Please design the frame of a wheeled joint raker: head, hand grip, and a tail that tidies 10 mm mortar joints. Measure from the point where the scraping nail crosses the axle line, on the centre plane.

- Nail: 3.5 × 60 mm, head 6.2 mm, upright. It slides, and its head works up to 39 mm below the axle line.
- An M5 × 16 thumbscrew clamps it from the front.
- Two stub axles, one a side: press seats 6.08 mm over their ridges, reaching in to 8 mm from centre. Each has a 90 degree cone, 8 mm across at 21 mm from centre.
- Wheels: 44.5 mm across, hubs from 23.5 mm out.

Loads are 50 N of drag at the nail's head, 125 N a wheel at 35 mm out, and 250 N on the grip as the tool lies on wheels and tail. The whole tool stays under 250 mm, and this piece under 100 g. It meets wet mortar. We need 20,000 a year, from two-part tools without slides.

Aluminium A380, pressure die cast, does this in one piece; zinc would take it to roughly 170 g. The die opens along the nail, so upright faces have draft and the head is hollowed from below.

The hollow leaves a keel round the nail and screw, and a rib behind each side wall. Wall and rib together hold an axle against tipping, which about 3 mm of wall alone could not. The keel reaches 8.5 mm below the axle line, to support the nail close to its head.

The grip is 15 mm wide and nearly 7 mm deep: 250 N at the middle of a 155 mm span gives 9.7 N m and 86 MPa, against a yield of 160. The tail is at most 9 mm wide.

All holes are drilled in a jig: 4 mm for the nail, M5 in the nose, and 6 mm reamed for the axles, with countersinks that seat their cones. The tap drill runs on through the nail's bore, which gives the tap room.

The model, in FreeCAD:

```python
"""Body."""

from math import copysign, radians, sin, tan
import FreeCAD as App
import Part
from FreeCAD import Vector

DRAFT, CORE_DRAFT, BOSS_DRAFT = 1.5, 3, 5
EDGE_R, CORNER_R, WALL = 1.7, 1, 3.2
NOSE_Y, LEDGE_Z, SOLE_Z = -10.5, 2, -5.5
TIP_Z, TIP_R, HEEL_R = 57, 0.5, 60
HEAD_W, SHOULDER_W, GRIP_W, TAIL_W = 42, 36.5, 15, 9  # the tail enters a 10 mm brick joint
BACK = [(-14, LEDGE_Z, 0), (-7.5, LEDGE_Z, 2.5), (1.5, 12, 30), (21, 23.5, 24), (46, 26.5, 40), (159.5, 34, 56), (192.5, 63.5, 0)]
BELLY = [(-14, SOLE_Z, 0), (8, SOLE_Z, 5), (23.5, 17.5, 16), (46, 19.3, 40), (160.5, 28, HEEL_R), (196, 61.5, 0)]
PLAN = [(HEAD_W, NOSE_Y, SOLE_Z, 4), (HEAD_W, 8, SOLE_Z, 40), (SHOULDER_W, 24, 19, 14), (GRIP_W, 40, 22, 16),
        (GRIP_W, 133, 29, 16), (TAIL_W - 0.5, 142, 30, 16), (TAIL_W, 200, TIP_Z, 0)]
BOSS_W, BOSS_L, BOSS_FRONT, BOSS_Z = 13.5, 20, -6, 12
KEEL_W, KEEL_Z, WEB_W, WEB_T = 10, -8.5, 36, 2.8
RIB_X, RIB_Y = 11, 7  # inner bearer of each axle
POCKET = [(17.5, NOSE_Y + WALL, 2), (16, 21, 8), (6, 32, 4)]
POCKET_H, POCKET_R = 30, 0.7
NAIL_BORE = 4
SCREW_D = 5
SCREW_Z = -3
TAP_DRILL, TAP_DRILL_DEPTH, TAP_DEPTH = 4.2, 13, 11.6
AXLE_BORE, AXLE_BORE_DEPTH = 6, 12.5  # reamed H7 in line through side wall and rib
MOUTH_D = 8  # 90 degree countersink: it leads the axle in, and seats its collar all round on the drafted side
DRILL_POINT = tan(radians(31)) / 2  # height of a 118 degree point per diameter


def rounded(points):
    """A closed outline through (position, corner radius)."""
    corners = []
    for i, (corner, r) in enumerate(points):
        back = (points[i - 1][0] - corner).normalize()
        ahead = (points[(i + 1) % len(points)][0] - corner).normalize()
        half_angle = back.getAngle(ahead) / 2
        reach = r / tan(half_angle)
        middle = corner + (back + ahead).normalize() * (r / sin(half_angle) - r)
        corners.append((corner + back * reach, middle, corner + ahead * reach, r))
    edges = []
    for i, (start, middle, end, r) in enumerate(corners):
        if r:
            edges.append(Part.Arc(start, middle, end).toShape())
        following = corners[(i + 1) % len(corners)][0]
        edges.append(Part.LineSegment(end, following).toShape())
    return Part.Wire(edges)


def side_view(upper, lower):
    points = []
    for line in (upper, lower[::-1]):
        points += [(*line[0][:2], 0), *line[1:-1], (*line[-1][:2], 0)]
    return Part.Face(rounded([(Vector(-HEAD_W, y, z), r) for y, z, r in points]))


def plan_view(half):
    other = [(-x, y, r) for x, y, r in reversed(half)]
    return half + other


def rounded_rect(width, height, radius, x=0, y=0):
    return [
        (x + width / 2, y - height / 2, radius),
        (x + width / 2, y + height / 2, radius),
        (x - width / 2, y + height / 2, radius),
        (x - width / 2, y - height / 2, radius),
    ]


def keel_view():
    front, rear = NOSE_Y + EDGE_R, KEEL_W / 2
    return rounded_rect(KEEL_W, rear - front, 1.2, y=(front + rear) / 2)


def at_level(points, z):
    return rounded([(Vector(x, y, z), r) for x, y, r in points])


def drafted(points, z, height, taper):
    """A solid on a counterclockwise outline, its walls leaning inwards by taper."""
    inset = abs(height) * tan(radians(taper))
    end = []
    for i, (x, y, r) in enumerate(points):
        corner = Vector(x, y, 0)
        back = (Vector(*points[i - 1][:2], 0) - corner).normalize()
        ahead = (Vector(*points[(i + 1) % len(points)][:2], 0) - corner).normalize()
        turn = ahead.cross(back).z  # negative at a hollow corner
        corner = corner + (back + ahead) * (inset / turn)
        end.append((corner.x, corner.y, r - inset * copysign(1, turn) if r else 0))
    return Part.makeLoft([at_level(points, z), at_level(end, z + height)], True, True)


def slot(z, radius):
    """Outline of the boss."""
    front, rear = BOSS_FRONT + BOSS_W / 2, BOSS_FRONT + BOSS_L - BOSS_W / 2
    a, b = Vector(radius, rear, z), Vector(-radius, rear, z)
    c, d = Vector(-radius, front, z), Vector(radius, front, z)
    return Part.Wire([
        Part.Arc(a, Vector(0, rear + radius, z), b).toShape(),
        Part.LineSegment(b, c).toShape(),
        Part.Arc(c, Vector(0, front - radius, z), d).toShape(),
        Part.LineSegment(d, a).toShape(),
    ])


def direction(edge):
    """Tangent halfway along the edge."""
    return edge.tangentAt(edge.getParameterByLength(edge.Length / 2))


def top_edges(solid):
    return max(solid.Faces, key=lambda face: face.CenterOfMass.z).Edges


def rim(solid, low, high):
    """The edges where the walls of the plan meet the faces of the side view."""

    def on_rim(edge):
        along = direction(edge)
        return low < edge.CenterOfMass.z < high and abs(along.z) < 0.9 and abs(along.x) < 0.99

    return [edge for edge in solid.Edges if on_rim(edge)]


def make_pocket():
    # The hollow under the head leaves an even wall, a rib for each axle and a keel round screw and nail
    roof = [(y + WALL / 2, z - WALL, r) for y, z, r in BACK[:-2]]
    floor = [(y, SOLE_Z - 1, 0) for y, z, r in (roof[0], roof[-1])]
    pocket = drafted(plan_view(POCKET), SOLE_Z, POCKET_H, CORE_DRAFT).common(
        side_view(roof, floor).extrude(Vector(2 * HEAD_W, 0, 0))
    )
    pocket = pocket.makeFillet(CORNER_R, rim(pocket, SOLE_Z + 1, TIP_Z))

    rib_y = (NOSE_Y + RIB_Y) / 2
    for x in (-RIB_X, RIB_X):
        rib = rounded_rect(WALL, RIB_Y - NOSE_Y, CORNER_R, x, rib_y)
        pocket = pocket.cut(drafted(rib, SOLE_Z, POCKET_H, -CORE_DRAFT))
    pocket = pocket.cut(drafted(keel_view(), SOLE_Z, POCKET_H, -CORE_DRAFT))

    # From the front wall the fillets run on over the roof, round each rib and the keel
    def on_front_wall(edge):
        centre = edge.CenterOfMass
        return (
            centre.y < NOSE_Y + WALL + 0.5
            and abs(centre.x) < RIB_X + WALL
            and abs(direction(edge).z) > 0.9
        )

    return pocket.makeFillet(POCKET_R, [edge for edge in pocket.Edges if on_front_wall(edge)])


def make_casting():
    half = [(w / 2 + (z - SOLE_Z) * tan(radians(DRAFT)), y, r) for w, y, z, r in PLAN]
    # Head, grip and tail
    casting = drafted(plan_view(half), SOLE_Z, TIP_Z - SOLE_Z + 10, DRAFT).common(
        side_view(BACK, BELLY).extrude(Vector(2 * HEAD_W, 0, 0))
    )
    casting = casting.makeFillet(EDGE_R, rim(casting, SOLE_Z - 1, TIP_Z))
    above = Part.makeBox(100, 500, 30, Vector(-50, -250, TIP_Z))
    casting = casting.cut(above)
    casting = casting.makeFillet(TIP_R, top_edges(casting))

    # Boss that guides the nail; its back runs out in the ramp
    boss_top = BOSS_W / 2 - (BOSS_Z - LEDGE_Z) * tan(radians(BOSS_DRAFT))
    boss = Part.makeLoft([slot(LEDGE_Z, BOSS_W / 2), slot(BOSS_Z, boss_top)], True, True)
    boss = boss.makeFillet(EDGE_R, top_edges(boss))

    def on_foot(edge):
        centre = edge.CenterOfMass
        return (
            abs(centre.x) < BOSS_W / 2
            and BOSS_FRONT < centre.y < 0
            and LEDGE_Z < centre.z < BOSS_Z - EDGE_R - 0.5
        )

    casting = casting.fuse(boss)
    casting = casting.makeFillet(CORNER_R, [edge for edge in casting.Edges if on_foot(edge)])
    casting = casting.cut(make_pocket())

    # The keel stands out below, and a web ties it to the nose
    keel = drafted(keel_view(), SOLE_Z, KEEL_Z - SOLE_Z, CORE_DRAFT)
    web_y = NOSE_Y + EDGE_R
    web = Part.makeLoft(
        [
            at_level(rounded_rect(WEB_W, WEB_T, 1, y=web_y), SOLE_Z + 1),
            at_level(rounded_rect(KEEL_W + 2, WEB_T - 0.5, 1, y=web_y), KEEL_Z),
        ],
        True,
    )
    return casting.fuse(keel).removeSplitter().fuse(web).removeSplitter()


nail_hole = Part.makeCylinder(NAIL_BORE / 2, BOSS_Z - KEEL_Z + 10, Vector(0, 0, KEEL_Z - 5))

rearward = Vector(0, 1, 0)
screw_start = Vector(0, NOSE_Y, SCREW_Z)
screw_hole = [
    Part.makeCylinder(SCREW_D / 2, TAP_DEPTH, screw_start, rearward),
    Part.makeCylinder(TAP_DRILL / 2, TAP_DRILL_DEPTH, screw_start, rearward),
    Part.makeCone(
        TAP_DRILL / 2, 0, TAP_DRILL * DRILL_POINT, screw_start + rearward * TAP_DRILL_DEPTH, rearward
    ),
]

axle_holes = []
for side in (1, -1):
    mouth, inward = Vector(side * HEAD_W / 2, 0, 0), Vector(-side, 0, 0)
    axle_holes += [
        Part.makeCone(MOUTH_D / 2, AXLE_BORE / 2, (MOUTH_D - AXLE_BORE) / 2, mouth, inward),
        Part.makeCylinder(AXLE_BORE / 2, AXLE_BORE_DEPTH, mouth, inward),
    ]

result = make_casting()
for tool in [nail_hole] + screw_hole + axle_holes:
    result = result.cut(tool)
result = result.removeSplitter()
Part.show(result)
```
